- Keeps a screw-driven carriage straight by running on a fixed rod beside the screw.
- Datum: screw axis and the carriage clamp's rear face; "out" is sideways, "up" toward a rail.
- Clamp: 16 mm long, with a flat 14 mm out above a ledge 8 mm up. It has 6-32 threads 12.5 mm up, at 4 and 12 mm forward.
- Guide: 8 mm rod, 25.5 mm out and 14.5 mm up, with two bushes, 10.04 mm outside and 8 mm long.
- Rail: underside 19.05 mm up, edge 19.05 mm out. Cable ties hang 1 mm below it. Don't rise above 21.5 mm.
- A rod end, 19 mm across, turns on a pin at screw height, 8 mm forward. It fills 20.2 to 27.8 mm out.
- Its 210 N push, 24 mm out, twists the carriage by 5.0 N m; it also lifts with 57 N.
- Travel leaves 50 mm behind the datum and 29 mm ahead.
- One a year.

The farther apart the bushes, the lower their load. I set their centres 48 mm apart, from 27 mm behind the datum to 21 mm ahead, so 5.0 N m becomes 105 N on each. The shoe is then 56 mm long and fits the travel at both ends.

It is milled from 6061, with both 10 mm bush seats reamed on one axis. Between the bushes it is cut back to a 5.6 mm plate, which leaves the rod end at least 0.6 mm to turn. A rebate keeps it 1.45 mm under the rail, enough for the ties, and 0.85 mm off the rail's edge. Its top is at 21 mm.

The shoe rests on the clamp's ledge, and two screws, their heads sunk 3.1 mm, hold it. If the bushes take the whole moment, the rear arm sees 105 × 31 mm = 3.3 N m at the first screw. The head's seat weakens the plate there to about 165 MPa, 0.6 of yield.

The part in build123d (millimetres):

```python
"""Guide shoe. Its two bushes run on the guide rod, which takes the offset push rod's moment and lift off the screw. From the brief's datum, X is out, Y up and Z forward."""

from build123d import *

SMALL = 3.6
HEAD_SEAT = 6.3
CLAMP_T = 16
CLAMP_HALF = 14
CLAMP_TAP_Y = 12.5
GUIDE_AT = (25.5, 14.5)
BUSH_D = 10
BUSH_L = 8
BUSH_X = (-35, 13)
SHOE_T, SHOE_SEAT, SHOE_EAR, SHOE_CHAMFER, SHOE_REBATE = 5.6, 2.5, 6.5, 3.5, (19.9, 17.6)  # the rebate passes the rail and its cable ties
UNDER_FACE = (Align.CENTER, Align.CENTER, Align.MAX)


def bored(places, d, depth):
    with Locations(*places):
        Cylinder(d / 2, depth, align=UNDER_FACE, mode=Mode.SUBTRACT)


def facing(at, normal):
    return Location(Plane(origin=at, z_dir=normal))


def round_edges(part, z, d):
    return [e for e in part.edges().filter_by(GeomType.CIRCLE) if abs(e.radius - d / 2) < 1e-3 and abs(e.arc_center.Z - z) < 1e-3 and abs(e.normal().Z) > 0.99]


CLAMP_SCREWS = (CLAMP_T / 4, 3 * CLAMP_T / 4)
SHOE_BOTTOM = GUIDE_AT[1] - SHOE_EAR
BUSH_Z = [CLAMP_T / 2 + x - BUSH_L / 2 for x in BUSH_X]  # of their rear faces, in the clamp's frame
SHOE_ENDS, SHOE_OUT, SHOE_TOP = (BUSH_Z[0], BUSH_Z[1] + BUSH_L), GUIDE_AT[0] + SHOE_EAR, GUIDE_AT[1] + SHOE_EAR

with BuildPart() as shoe:
    with BuildSketch(Plane.XY.offset(SHOE_ENDS[0])) as section:
        Polygon((CLAMP_HALF, SHOE_BOTTOM), (SHOE_OUT, SHOE_BOTTOM), (SHOE_OUT, SHOE_TOP), (SHOE_REBATE[0], SHOE_TOP), SHOE_REBATE, (CLAMP_HALF, SHOE_REBATE[1]), align=None)
        chamfer(section.vertices().group_by(Axis.X)[-1], SHOE_CHAMFER)
        with Locations(GUIDE_AT):
            Circle(BUSH_D / 2, mode=Mode.SUBTRACT)
    extrude(amount=SHOE_ENDS[1] - SHOE_ENDS[0])
    with Locations((CLAMP_HALF + SHOE_T, 0, BUSH_Z[0] + BUSH_L)):
        Box(SHOE_OUT, SHOE_TOP, BUSH_Z[1] - BUSH_Z[0] - BUSH_L, align=Align.MIN, mode=Mode.SUBTRACT)
    chamfer([e for z in SHOE_ENDS for e in round_edges(shoe, z, BUSH_D)], 0.3)
    mouths = [facing((CLAMP_HALF + SHOE_T, CLAMP_TAP_Y, z), (1, 0, 0)) for z in CLAMP_SCREWS]
    bored(mouths, HEAD_SEAT, SHOE_T - SHOE_SEAT)
    bored(mouths, SMALL, SHOE_T)

result = shoe.part
```
